An oval cap covers the left tilt pivot of a ball-shaped camera head, and holds the joint there together.

Datum: the head's centre; distances outward along the tilt axis.
- Head: outer radius 42.5.
- Horn: its root is a flat disc round the axis with its outer face at 45.5. The horn then rises past the cap, 15.2 mm wide, centred 2 behind the axis, with its outer side about 49 out.
- Pivot: a square pin, 5.4 mm at its end, stops at 46.7. It has a pilot hole, 6 deep, for a 2.2 x 6.5 tapping screw (head 4.2 across, 1.8 high). The screw must press the horn's root toward the head.
- A stick-on oval disc, 21.6 x 24.4 x 0.5, finishes the outer face flush.
- The cap must not turn, and no screw may show.
- Outermost point: 60.
- Output: 100,000 a year, without side slides.

The cap does two jobs: it hides the pivot and clamps the horn. I mould it in ABS as a hollow oval, about 28 x 25 mm, with 1.7 mm side walls and a 2 mm face at 53.2. Its rim is cut to the ball and stays 0.05 clear, so the pressure goes where it is wanted.

That place is a hub on the tilt axis, 2 ahead of the oval's middle, 10.4 across, which ends at 45.5 on the horn's root. A square recess in it fits over the pivot's end and stops the cap from turning. The recess is 0.2 deeper than the pin reaches, so the cap bears on the horn and not on the pin. The screw enters the pin by 4.7 of the pilot hole's 6 mm, and doesn't bottom.

The screw's head sits at 48.5 on a floor 1.6 thick, down a 4.7 mm hole. The disc lies in a recess 0.5 deep and covers that hole.

The horn passes through a notch in the upper wall, with 0.4 mm at front and back. The notch is open toward the head, as is the hollow, so two plates form the whole cap.

CAD program (build123d, mm):

```python
"""Left ear cap."""

import math
from functools import cache
from build123d import *

WALL = 2
DRAFT = 1
SKIN_DRAFT = 2
FIT = 0.1
SCREW_CLEAR = 2.4
HEAD_CLEAR = 4.7
TUBE_FLOOR = 1.6
FILM = 0.5  # stick-on discs
HEAD_R = 42.5
EAR_X, EAR_BACK, EAR_A, EAR_B, EAR_ROUND, EAR_WALL = 53.2, 2, 12.6, 14, 1.4, 1.7
EAR_DISC_A, EAR_DISC_B = 10.8, 12.2
EAR_BOSS_X = 44
EAR_KEY = 5.5
EAR_SCREW_X = 48.5
EAR_HUB_D = 10.4
HORN_X, HORN_LEAN = 43.4, 4.6
HORN = ((7.5, -7.6, 7.6, -6.6, 0, 2.3, 2), (14, -7.6, 7.6, -6.8, 0, 2.3, 2), (22, -7.2, 7.2, -6.6, 0, 2.3, 2), (30, -6.5, 6.5, -5.9, 0, 2.3, 2),
        (38, -5.4, 5.4, -4.9, 0, 2.3, 2), (44.5, -3.7, 3.7, -3.3, 0, 2.2, 2), (47.5, -2.2, 2.2, -1.9, 0, 2.1, 2), (48.5, -0.9, 0.9, -1, 0, 2, 2))
HORN_ROOT_T = 1.5
FRONT, REAR = -1, 1


def tan(degrees):
    return math.tan(math.radians(degrees))


def even(rows, count, curved=True):
    """Rows at even steps, on curves that pass through the given ones and never overshoot them."""
    steps = [math.hypot(b[0] - a[0], max(abs(v - u) for u, v in zip(a[1:5], b[1:5]))) for a, b in zip(rows, rows[1:])]
    rates = [[(v - u) / h for u, v in zip(a, b)] for a, b, h in zip(rows, rows[1:], steps)]
    slopes = [rates[0], *([2 * p * q / (p + q) if p * q > 0 else 0 for p, q in zip(a, b)] for a, b in zip(rates, rates[1:])), rates[-1]]
    out = []
    for i in range(count):
        s, k = i * sum(steps) / (count - 1), 0
        while k < len(steps) - 1 and s > steps[k]:
            s, k = s - steps[k], k + 1
        t, h = s / steps[k], steps[k]
        ways = (slopes[k], slopes[k + 1]) if curved else (rates[k], rates[k])
        out.append([(1 + 2 * t) * (1 - t) ** 2 * a + t * (1 - t) ** 2 * h * p + t * t * (3 - 2 * t) * b + t * t * (t - 1) * h * q for a, b, p, q in zip(rows[k], rows[k + 1], *ways)])
    return out


def inset(rows, wall, curved=True):
    """The rows of the surface that lies one wall further in (further out, if the wall is negative)."""
    fine, out = even(rows, 240, curved), []
    for row in fine:
        if wall > 0 and not fine[0][0] + wall <= row[0] <= fine[-1][0] - wall:
            continue
        near = [(r, math.copysign(math.sqrt(wall**2 - (r[0] - row[0]) ** 2), wall)) for r in fine if abs(r[0] - row[0]) <= abs(wall)]
        least = min if wall > 0 else max
        out.append([row[0], *(way * least(way * r[i] - reach for r, reach in near) for i, way in ((1, -1), (2, 1), (3, -1), (4, 1))), *row[5:]])
    return out


def half_section(row, side):
    z, x0, x1 = row[:3]
    depth, n = (row[3], row[5]) if side == FRONT else (row[4], row[6])
    middle, half, full = (x0 + x1) / 2, (x1 - x0) / 2, (8 * 2 ** (-1 / n) - 4) / 3
    lean = min(tan(SKIN_DRAFT) * abs(depth) * full, half / 4)
    poles = [(half, 0), (half - lean, full * depth), (full * (half - lean), depth)]
    poles += [(-x, y) for x, y in reversed(poles)]
    return Edge.make_bspline([(middle + x, y, z) for x, y in poles], [0, 0, 0, 0, 1, 1, 2, 2, 2, 2], 3)


@cache
def body(rows, side=0, wall=0, ruled=False, count=28):
    """A solid through the rows: whole, or only its FRONT or REAR half; with a wall, the room inside it."""
    if not ruled:
        rows = even(inset(rows, wall) if wall else rows, count, curved=not wall)
    elif wall:
        rows = [(r[0], r[1] + wall, r[2] - wall, r[3] + wall, r[4] - wall, *r[5:]) for r in rows]
    if not side:
        return Solid.make_loft([Wire([half_section(r, FRONT), half_section(r, REAR)]) for r in rows], ruled)
    curves = [half_section(r, side) for r in rows]
    skin = Shell.make_loft([Wire([c]) for c in curves], ruled)
    chords = [Edge.make_line(c @ 0, c @ 1) for c in (curves[0], curves[-1])]
    rims = [e for e in skin.edges() if abs((e @ 0.5).Y) < 1e-4]
    caps = [Face(Wire([curve, chord])) for curve, chord in zip((curves[0], curves[-1]), chords)]
    return Solid(Shell([*skin.faces(), *caps, Face(Wire(rims + chords))])).fix()


X, Y, Z = Vector(1, 0, 0), Vector(0, 1, 0), Vector(0, 0, 1)
SIDEWAYS = Plane.YZ  # sketches in y and z; extrudes toward +x


def pin(start, way, d, length, draft=0):
    """A round boss or core pin, d across at its start, widening by the draft."""
    plane = Plane(start, z_dir=way)
    if not draft:
        return Solid.make_cylinder(d / 2, length, plane)
    return Solid.make_cone(d / 2, d / 2 + length * tan(draft), length, plane)


def blade(start, way, across, w, h, length, draft=DRAFT):
    """A rib or window, w along across and h square to it at its start, widening by the draft."""
    plane, grow = Plane(start, x_dir=across, z_dir=way), 2 * length * tan(draft)
    if not draft:
        return Solid.extrude(Face.make_rect(w, h, plane), plane.z_dir * length)
    near, far = Face.make_rect(w, h, plane), Face.make_rect(w + grow, h + grow, plane.offset(length))
    corners = [[f.outer_wire().edges()[k] @ 0 for k in range(4)] for f in (near, far)]
    sides = [Face(Wire.make_polygon([corners[0][k - 1], corners[0][k], corners[1][k], corners[1][k - 1]])) for k in range(4)]
    return Solid(Shell([near, far, *sides])).fix()


def ball(radius):
    """A sphere whose poles lie on the line of sight and whose seam runs below it."""
    return Solid.make_sphere(radius, Plane((0, 0, 0), x_dir=(0, 0, -1), z_dir=(0, 1, 0)))


HORN_PLACE = Location((HORN_X, EAR_BACK, 0), (0, -HORN_LEAN, 0)) * Rot(0, 0, 90)


def ear_oval(x, grow):
    return Face(Wire([Edge.make_ellipse(EAR_B + grow, EAR_A + grow, Plane((x, EAR_BACK, 0), x_dir=Z, z_dir=X))]))


def horn_notch():
    """The way for the horn through the ear cap's wall, open toward the head."""
    z, x0, x1, high, _, n, _ = HORN[1]
    rows = tuple((level, x0 - 0.4, x1 + 0.4, high - 0.3, 0, n, n) for level in (5, z + 3))
    with BuildPart() as notch:
        add(HORN_PLACE * body(rows, FRONT, ruled=True))
        add(HORN_PLACE * blade((0, 0, (8 + z) / 2), Y, X, x1 - x0 + 0.8, z - 2, 6, SKIN_DRAFT))
    return notch.part


root, seat = HEAD_R - 5, EAR_BOSS_X + HORN_ROOT_T
with BuildPart() as cap:
    loft([ear_oval(root, 0.2), ear_oval(EAR_X, -0.1)], ruled=True)
    fillet(cap.edges().group_by(Axis.X)[-1], EAR_ROUND)
    loft([ear_oval(root, 0.2 - EAR_WALL), ear_oval(EAR_X - WALL, -0.1 - EAR_WALL)], ruled=True, mode=Mode.SUBTRACT)
    add([ball(HEAD_R + 0.05), horn_notch()], mode=Mode.SUBTRACT)
    add(pin((seat, 0, 0), X, EAR_HUB_D, EAR_X - WALL - seat, DRAFT))  # presses the horn's root toward the head
    add(blade((EAR_SCREW_X - TUBE_FLOOR, 0, 0), -X, Y, EAR_KEY - FIT, EAR_KEY - FIT, 3, 3), mode=Mode.SUBTRACT)
    add([pin((EAR_SCREW_X, 0, 0), X, HEAD_CLEAR, 8, DRAFT), pin((seat, 0, 0), X, SCREW_CLEAR, 8)], mode=Mode.SUBTRACT)
    with BuildSketch(SIDEWAYS.offset(EAR_X - FILM)):
        with Locations((EAR_BACK, 0)):
            Ellipse(EAR_DISC_A + FIT, EAR_DISC_B + FIT)
    extrude(amount=FILM, mode=Mode.SUBTRACT)

result = cap.part
```
